- The soft top of a microscope eyepiece: it protects spectacles and is the grip for unscrewing the lens cell by hand, up to 400 N mm.
- Datum: the top of the cell's 35 mm collar, on which the part rests.
- Cell head above it: a groove 32 mm across from 0 to 1.5, then a straight-knurled head 33 mm across up to 4.0. The opening in the head is 20 mm.
- The eye point is 22.3 above the datum, and at least 15 mm must stay free below it.
- No wider than 42 mm when fitted.
- It has to stay on in use, yet be replaceable without tools.
- Meets skin, immersion oil and tissue damp with 70% ethanol, at 5 to 40 °C.
- 10,000 a year.

Skin, oil and spectacles call for a soft, oil-resistant rubber, so this is black NBR, compression moulded and then tumbled frozen to break off the flash.

The ring holds itself on. Its bores are 0.8 mm smaller than the head and groove: 32.2 mm over the head, and 31.2 mm at a bead 1.5 mm high that drops into the groove. To pass the head the bead stretches by 33 / 31.2, about 6%, which rubber takes easily, on the mould's core as well.

A 1 mm flange covers most of the metal top, with a 22.6 mm hole that stays clear of the 20 mm opening. The total height of 5 mm leaves 17.3 mm to the eye point.

The outside is 36.5 mm as moulded and about 37.2 fitted. It has 150 V-grooves, 0.3 mm deep, running straight up so that they release from the mould. They give the fingers grip, and the pinch presses the rubber into the knurl, which carries the torque.

CAD program (FreeCAD, mm):

```python
"""Eye ring."""

import FreeCAD as App
import Part
from FreeCAD import Vector

EDGE = 0.3  # bevel at the foot of the bead's bore
HEAD_D, HEAD_H = 33, 4  # carries the eye ring, and has a straight knurl that keys the rubber
GROOVE_D, GROOVE_W = 32, 1.5  # takes the eye ring's bead
RING_D, RING_H, RING_HOLE = 36.5, 5, 22.6  # as moulded; stretched on, its outside swells by about 0.7
RING_CHAMFER = 0.4
RIBS, RIB_DEPTH, RIB_GAP = 150, 0.3, 0.55
STRETCH = 0.8  # its bore is drawn as moulded, this much under the head
OVERCUT = 1.2  # the V-grooves are drawn this much larger, to run out past the outside

ring_r = RING_D / 2
hole_r = RING_HOLE / 2
head_r = (HEAD_D - STRETCH) / 2
groove_r = (GROOVE_D - STRETCH) / 2

# Half section, turned about Z
profile = Part.makePolygon([
    Vector(groove_r + EDGE, 0, 0),
    Vector(ring_r, 0, 0),
    Vector(ring_r, 0, RING_H - RING_CHAMFER),
    Vector(ring_r - RING_CHAMFER, 0, RING_H),
    Vector(hole_r, 0, RING_H),
    Vector(hole_r, 0, HEAD_H),
    Vector(head_r, 0, HEAD_H),
    Vector(head_r, 0, GROOVE_W),
    Vector(groove_r, 0, GROOVE_W),
    Vector(groove_r, 0, EDGE),
    Vector(groove_r + EDGE, 0, 0),
])
ring = Part.Face(profile).revolve(Vector(0, 0, 0), Vector(0, 0, 1), 360)

# V-grooves between the ribs
root = ring_r - RIB_DEPTH
mouth = root + RIB_DEPTH * OVERCUT
half_gap = RIB_GAP / 2 * OVERCUT
triangle = Part.makePolygon([
    Vector(root, 0, 0),
    Vector(mouth, -half_gap, 0),
    Vector(mouth, half_gap, 0),
    Vector(root, 0, 0),
])
groove = Part.Face(triangle).extrude(Vector(0, 0, RING_H))
grooves = [groove.rotated(Vector(0, 0, 0), Vector(0, 0, 1), 360 * i / RIBS) for i in range(RIBS)]

result = ring.cut(grooves)
Part.show(result)
```
